- Job: left upright of one leaf of a folding pavement sign. The leaf leans 18°; the sign's top must stand 800 to 1,000 mm high.
- Heights below are measured down from the leg's top.
- Inner side: two rails, 21 mm thick, at 0–40 and 702–746 mm. Each joint has two 8 × 30 dowels, half in the leg, at 14, 30, 714 and 734 mm.
- Back, 29 mm from the inner side: panel screws 3.5 × 20 at 373, 630 and 734 mm, biting 14 mm; a 4 mm hinge screw at 18 mm, biting 17 mm.
- Outer side, mid-thickness: a 4 mm stay screw at 169 mm, biting 24 to 25 mm.
- Bottom end, centred: a 20 mm foot, its 3.5 mm screw biting 22 mm.
- Load: 48 N forwards at 724 mm, held at the top and the stay screw.
- Thickness available: 27 mm.
- Rain, wet paving.
- 4,000 a year.

The leg is a plain stick with holes on four faces, so I make it from planed pine, crosscut square and drilled in a jig. At 920 mm long and 18° of lean it puts the top near 885 mm, close to the middle of the range.

The section is 44 × 21 mm. The 21 mm matches the rails, so the faces finish flush, and leaves 6.5 mm of wood on each side of an 8 mm dowel. The 44 mm puts 15 mm of wood outside the line of panel screws. Bending at the stay screw is 48 × 555 / 3,230 = 8 MPa, which pine carries easily.

The dowel holes are 16 mm deep, a millimetre more than half a dowel, for glue. Pilots are 2.5 mm throughout. Those from the back stop at 17.5 mm, 3.5 mm short of the front face. The stay and foot pilots go 20 mm, and the screw points cut the rest. The long edges are rounded to 2 mm for the hands. The stay screw has only 8.5 mm of wood to each face, so splitting there needs a test.

Bare pine rots in rain and on wet paving, and the foot holds the lowest edge of the leg's open end grain only 5 mm above the ground. So once the frame is glued, and before anything is screwed on, it gets wood preservative and then a teak-coloured exterior stain all over, with the end grain at the top and the foot soaked in the preservative. Coming after the glue, they keep off the dowel joints, and the preservative gets into the open pilots too. Both must be dry before the panel and foot go on, and the stain needs renewing as it wears.

The model, in FreeCAD:

```python
"""Left leg, standing upright. The origin is at its centre, 460 mm below its top; the back faces -X and the inner side +Y."""

import FreeCAD as App
import Part
from FreeCAD import Vector

WIDTH, LENGTH = 620, 920
THICK, EASE = 21, 2  # planed timber and the radius of its long edges
LEG_W, BOTTOM_RAIL_W = 44, 44
PANEL_H = 746
LEG_Y = (WIDTH - LEG_W) / 2
BOTTOM_RAIL_Z = -PANEL_H + BOTTOM_RAIL_W / 2
DOWEL_D = 8
DOWEL_DEPTH = 16
TOP_DOWEL_ZS, BOTTOM_DOWEL_PITCH = (-14, -30), 20
DOWEL_ZS = (*TOP_DOWEL_ZS, *(BOTTOM_RAIL_Z + side * BOTTOM_DOWEL_PITCH / 2 for side in (-1, 1)))
PILOT_D = 2.5
PILOT_DEPTH = 17.5
DEEP_PILOT = 8 * PILOT_D  # for stays and feet: the drill's whole flute; the screws' points go on by themselves
LEG_SCREW_Y, LEG_SCREW_ZS = 295, (-373, -630, -734)  # alike in all four legs
HINGE_HOLE_Z = -18
STAY_Z = -169

mid = -LENGTH / 2  # the leg's centre, from its top

dowels = [
    Part.makeCylinder(DOWEL_D / 2, DOWEL_DEPTH, Vector(0, LEG_W / 2, z - mid), Vector(0, -1, 0))
    for z in DOWEL_ZS
]
# screws that enter the back of the leg
pilots = [
    Part.makeCylinder(PILOT_D / 2, PILOT_DEPTH, Vector(-THICK / 2, LEG_Y - LEG_SCREW_Y, z - mid), Vector(1, 0, 0))
    for z in (*LEG_SCREW_ZS, HINGE_HOLE_Z)
]
foot = Part.makeCylinder(PILOT_D / 2, DEEP_PILOT, Vector(0, 0, mid))
stay = Part.makeCylinder(PILOT_D / 2, DEEP_PILOT, Vector(0, -LEG_W / 2, STAY_Z - mid), Vector(0, 1, 0))

# pine, drilled bare: preservative and exterior stain go on once the frame is glued
leg = Part.makeBox(THICK, LEG_W, LENGTH, Vector(-THICK / 2, -LEG_W / 2, -LENGTH / 2))
long_edges = [e for e in leg.Edges if e.BoundBox.ZLength > LENGTH / 2]
result = leg.makeFillet(EASE, long_edges).cut([*dowels, *pilots, foot, stay])
Part.show(result)
```
